This strut ties the front and rear motor pads on one side of a quadcopter together, lying under both in a layer 2 mm high. With the frame's centre as datum and the nose toward −y, the motor axes are at (90.5, −29.5) and (73, 102). Motor screws on circles of 12 mm (M2) or 16 mm (M3) clamp it: at the front those at 22° and 112° from +x, at the rear those at 19° and −71°. Guards fill the rest of the layer at each motor, with a hub 6.1 mm across on the axis. At full thrust the rear pad rises about 5 mm more than the front one. The same piece should fit the right side too, which makes 1,000 a year.

The brace should be stiff in its own plane, to keep the pads apart and together, yet bend easily up and down. A flat strip does both. I mill it from 2 mm glass-cloth phenolic laminate, and turned over it fits the other side.

The strip is 5 mm wide and about 110 mm long between its ends. If those stayed level while one rose by 5 mm, the bending stress would be 3 × 16,000 × 2 × 5 / 110² = 40 MPa. It grows with thickness, so a thicker strip would gain nothing in this respect.

Each end widens to a fork that takes two motor screws. Its slots are pear-shaped, 2.2 mm wide on the M2 circle and 3.2 mm on the M3 one, so both motor types fit. A round notch of 6.5 mm diameter between them clears the guard's hub by 0.2 mm. Radii of 4.5 to 8 mm lead most of the strip's edges into the forks.

The part in build123d (millimetres):

```python
"""Brace."""

from math import cos, radians, sin, tan
from build123d import *

PLATE_T = 2
M2_CLEAR = 2.2
M3_CLEAR = 3.2
MOTOR_CIRCLES = (12, 16)  # motor bolt circles for M2 and M3
FRONT_MOTOR = (90.5, -29.5, -23)
REAR_MOTOR = (73, 102, 64)
SHAFT_HOLE_D = 6.5
LOBE_R = 3.3
LOBE_AT = MOTOR_CIRCLES[1] / 2 * cos(radians(45))
FORK_IN, FORK_OUT = LOBE_AT - LOBE_R, LOBE_AT + LOBE_R
BRACE_FRONT = [(-3.4, FORK_OUT, 1.2), (-FORK_OUT, FORK_OUT, LOBE_R), (-FORK_OUT, FORK_IN, LOBE_R),
               (FORK_OUT, FORK_IN, LOBE_R), (FORK_OUT, FORK_OUT, LOBE_R), (2.3, FORK_OUT, 4.5)]
BRACE_REAR = [(2.5, -FORK_OUT, 8), (FORK_OUT, -FORK_OUT, LOBE_R), (FORK_OUT, -FORK_IN, LOBE_R),
              (-FORK_OUT, -FORK_IN, LOBE_R), (-FORK_OUT, -10.3, 7)]


def outline(corners):
    """A face through corners (x, y, radius), each rounded by its radius."""
    points = [Vector(x, y) for x, y, _ in corners]
    edges, ends = [], []
    for before, here, after, (_, _, r) in zip(points[-1:] + points, points, points[1:] + points[:1], corners):
        a, b = (before - here).normalized(), (after - here).normalized()
        half = radians(abs(a.get_angle(b))) / 2
        ends.append((here + a * (r / tan(half)), here + b * (r / tan(half))))
        if r:
            edges.append(Edge.make_three_point_arc(ends[-1][0], here + (a + b).normalized() * (r / sin(half) - r), ends[-1][1]))
    edges += [Edge.make_line(p, q) for (_, p), (q, _) in zip(ends, ends[1:] + ends[:1]) if (q - p).length > 1e-6]
    face = Face(Wire(edges))
    return face if face.normal_at().Z > 0 else -face


def on_pad(motor, along, across):
    """A point given in a motor pad's axes, in the frame's."""
    x, y, heading = motor
    return tuple(Vector(x, y) + Vector(along, across).rotate(Axis.Z, heading))[:2]


def pad_place(motor, z=0):
    return Location((motor[0], motor[1], z), (0, 0, motor[2]))


def motor_slot(narrow=M2_CLEAR, wide=M3_CLEAR):
    """Pear-shaped slot from the M2 bolt circle out to the M3 one."""
    inner, outer = (d / 2 for d in MOTOR_CIRCLES)
    lean = (wide - narrow) / 2 / (outer - inner)
    a, b = (Vector(at - d / 2 * lean, d / 2 * (1 - lean**2) ** 0.5) for at, d in ((inner, narrow), (outer, wide)))
    with BuildSketch() as slot:
        with BuildLine():
            Line(a, b)
            ThreePointArc(b, (outer + wide / 2, 0), (b.X, -b.Y))
            Line((b.X, -b.Y), (a.X, -a.Y))
            ThreePointArc((a.X, -a.Y), (inner - narrow / 2, 0), a)
        make_face()
    face = slot.face()
    return face if face.normal_at().Z > 0 else -face


forks = ((FRONT_MOTOR, BRACE_FRONT, 1), (REAR_MOTOR, BRACE_REAR, -1))
with BuildPart() as brace:
    with BuildSketch():
        add(outline([(*on_pad(motor, x, y), r) for motor, fork, _ in forks for x, y, r in fork]))
        for motor, _, side in forks:
            with Locations(pad_place(motor)):
                Circle(SHAFT_HOLE_D / 2, mode=Mode.SUBTRACT)
                with PolarLocations(0, 2, side * 45, side * 90, endpoint=True):
                    add(motor_slot(), mode=Mode.SUBTRACT)
    extrude(amount=PLATE_T)

result = brace.part
```
